Job: the floor of a control unit that plugs onto a robot and is pulled off by hand. It closes the unit, anchors its four screws and lets the speaker be heard.

Positions are from the unit's centre, y to the rear. The layers above are stadiums of 85 x 43 mm.

- Flanged brass inserts, pushed in hot from below: 3.1 mm across the knurl, flange 4.2 mm. They sit at (36.9, 9.9), (25.5, -18.1), (-23.0, 18.6) and (-34.0, -13.5).
- The insert's barrel is 3.5 mm long. What rises above the plate stands in a 3.3 mm hole right through the next layer, which is 6 mm thick.
- Pin headers of 4 x 14 mm pass up through the plate at (±35.5, 0), with up to 0.3 mm of scatter.
- Speaker: 11 x 15 mm, above (22, -4), facing down.

The plate takes the screws' pull. It is for indoor use. The run is 4,000 a year.

A flat plate with openings is a laser job. I use smoked acrylic, 2 mm thick, so that nominally 1.5 mm of each insert's barrel rises above it. Such sheet varies by 0.2 mm or more, and the 6 mm deep holes above have room for that.

The insert holes are 3.0 mm, 0.1 mm under the knurl, which melts its way in. Each flange bears under the plate, so the screw pulls the flange against solid sheet and doesn't rely on the knurl. From hole to outer edge there is 1.3 mm. The thinnest wall is the 1.0 mm between the hole at (36.9, 9.9) and the window for the pin header, so that insert needs the most care as it goes in hot.

For the pin headers I cut two windows of 4.8 x 14.8 mm. They leave 0.4 mm along the sides and 0.32 mm at the corners, just over the 0.3 mm of scatter, so the plate clears the headers as the unit goes on.

Three slots of 2 x 11 mm at 4 mm spacing lie under the speaker, inside its outline. They let the sound out and keep fingers off the diaphragm.

The model, in build123d:

```python
"""Bottom plate."""

import math
from build123d import *

SIDES = (1, -1)  # left, right
CASE_L = 85
CASE_W = 43
COVER_T = 2
END_X = (CASE_L - CASE_W) / 2
SCREW_R = 18.7
CASE_SCREWS = [(side * END_X + SCREW_R * math.cos(math.radians(a)), SCREW_R * math.sin(math.radians(a))) for side, a in ((1, 32), (1, -76), (-1, 96), (-1, 226))]
INSERT_HOLE = 3
SPEAKER_AT = (22, -4)
VENTS, VENT = 3, (2, 11)
DOCK_X = 35.5
DOCK_PITCH = 2
DOCK_WAYS = 7
DOCK_PLAY = 0.4  # round the pin headers


def case_outline():
    with BuildSketch() as outline:
        SlotOverall(CASE_L, CASE_W)
    return outline.sketch


def dock_windows():
    """Room for the pin headers that pass up through the plate"""
    with BuildSketch() as windows:
        with Locations(*[(s * DOCK_X, 0) for s in SIDES]):
            RectangleRounded(2 * DOCK_PITCH + 2 * DOCK_PLAY, DOCK_WAYS * DOCK_PITCH + 2 * DOCK_PLAY, 0.6)
    return windows.sketch


with BuildPart() as plate:
    with BuildSketch():
        add(case_outline())
        add(dock_windows(), mode=Mode.SUBTRACT)
        with Locations(SPEAKER_AT), GridLocations(2 * VENT[0], 0, VENTS, 1):  # sound slots
            SlotOverall(VENT[1], VENT[0], rotation=90, mode=Mode.SUBTRACT)
    extrude(amount=COVER_T)
    with Locations(*CASE_SCREWS):
        Hole(INSERT_HOLE / 2)

result = plate.part
```
